Under the chassis plate of a store robot hangs a fan-cooled computer of 1.5 kg, and this part holds it; the workshop needs 50 a year. The computer is 150 mm wide, 160 long and 52 high on 4 mm feet, which have M4 threads on a 100 mm square. It rises through an opening in the plate, and its plugs are on its front face. From the computer's middle, the plate has M5 threads in its underside at ±92 mm across, 48 mm ahead and 40 mm behind. A cover's floor lies 40 mm below the plate's underside. Bumps triple the weight, and the computer must come out downward with its holder.

Hanging a box from a plate takes a floor, two legs and two flanges. One strip of 2 mm 5052 gives all of these with two bends on each side.

The floor's underside lies 36 mm below the plate, which leaves 1.8 mm between the 2.2 mm screw heads and the cover. The legs stand 156 mm apart inside, so the computer has 3 mm on each side. The strip is 120 mm long, 40 mm less than the computer, and leaves the plugs free and both ends open to the air.

Four bends add up their errors across the flanges, so the M5 holes are 6.6 mm wide. The 9.5 mm screw heads still cover them.

At three times its weight the computer presses with 45 N. The floor carries 22.5 N × 28 mm / 80 mm³ = 8 MPa, so 2 mm is ample, and it keeps the flanges stiff under the screws.

The model, in build123d:

```python
"""Computer cradle. z = 0 is the underside of its floor, 36 below the plate; the computer's middle lies at x = 0, y = -86, and its front faces -y."""

from build123d import *

CLEAR = {2: 2.4, 3: 3.4, 4: 4.5, 5: 5.5, 6: 6.6}


def both(*spots):
    """Each spot on the left (+x) and on the right."""
    return [(side * x, y) for x, y in spots for side in (1, -1)]


CASTOR_H = 70
CHASSIS_Z = CASTOR_H
COMPUTER_Y = -86
COMPUTER_SCREWS = both((50, COMPUTER_Y - 50), (50, COMPUTER_Y + 50))  # VESA 100
CRADLE_T, CRADLE_Z, CRADLE_W, CRADLE_SPAN, CRADLE_L = 2, 34, 160, 202, 120
CRADLE_SCREWS, CRADLE_HOLE = both((92, COMPUTER_Y - 48), (92, COMPUTER_Y + 40)), 6.6  # M5, with room for the bends' scatter


def hat(height):
    """The section of the cradle: a U with a flange outward on each leg."""
    inner, span = CRADLE_W / 2 - CRADLE_T, CRADLE_SPAN / 2
    with BuildSketch() as section:
        with BuildLine():
            FilletPolyline((-span, height - CRADLE_T / 2), (-inner - CRADLE_T / 2, height - CRADLE_T / 2), (-inner - CRADLE_T / 2, CRADLE_T / 2),
                           (inner + CRADLE_T / 2, CRADLE_T / 2), (inner + CRADLE_T / 2, height - CRADLE_T / 2), (span, height - CRADLE_T / 2), radius=1.5 * CRADLE_T)
        trace(line_width=CRADLE_T)
    return section.sketch


with BuildPart() as cradle:
    with BuildSketch(Plane.XZ.offset(-COMPUTER_Y)):
        add(hat(CHASSIS_Z - CRADLE_Z))
    extrude(amount=CRADLE_L / 2, both=True)
    for spots, diameter in ((CRADLE_SCREWS, CRADLE_HOLE), (COMPUTER_SCREWS, CLEAR[4])):
        with Locations(*spots):
            Hole(diameter / 2)

result = cradle.part
```
